- Stands between two vial racks on a sliding tray and keeps them apart while the tray is pulled and pushed.
- Datum: the tray's upper face, midway between the racks.
- The racks are 85.6 wide and 23 high. The gap between their ends is 8.4 at the rim and a little more at the foot.
- The outer 6 mm of each rack end may carry moulding scars.
- Two threaded M3 posts, 4.2 across and 8.5 high, stand on the tray at ±25 across it.
- Racks are lowered in by hand, often at a slant.
- A needle unit passes 38 above the tray.
- Solvent drips. 800 a year.

The piece is a spacer that plastic racks rub on, so it is milled from acetal bar: slippery, stiff and untroubled by solvent. Its shape is a plain block with two holes, too little to pay for a mould.

At 8.0 thick it leaves 0.2 to each rack's rim. At 72.6 wide it stays 6.5 inside each rack edge, so the scars never touch it. Its height of 29 stands 6 above the racks, which gives a wall to slide a rack down on, and it still passes 9 under the needle unit.

The posts go up into the block: each hole is 4.4 across for the lowest 9, then 3.4 for an M3 screw from above. The posts thus take the push of a rack, and the block comes down on the tray, not on them. 1.8 of wall remains beside each post. The upright edges are rounded 2.

The part in CadQuery (millimetres):

```python
"""Rack stop."""

import cadquery as cq

CLINCH_D = 4.2
BOARD_STANDOFF = 10
WELL_PITCH = 14
RACK_COLUMNS = 6
RACK_ROWS = 9
RACK_WALL = 1.6
RACK_Y = (162, 298)
RACK_W, RACK_L = RACK_COLUMNS * WELL_PITCH + RACK_WALL, RACK_ROWS * WELL_PITCH + RACK_WALL
RACK_STOP_H = 29
RACK_STOP_SCREW_X = (-25, 25)
CLEAR = {2.5: 2.9, 3: 3.4, 4: 4.5, 5: 5.5}


stop = (
    cq.Workplane("XY")
    .rect(RACK_W - 13, RACK_Y[1] - RACK_Y[0] - RACK_L - 0.4)
    .extrude(RACK_STOP_H)
    .edges("|Z")
    .fillet(2)
    .faces("<Z")
    .workplane(origin=(0, 0, 0))
    .pushPoints([(x, 0) for x in RACK_STOP_SCREW_X])
    .cboreHole(CLEAR[3], CLINCH_D + 0.2, BOARD_STANDOFF - 1)
)

result = stop
```
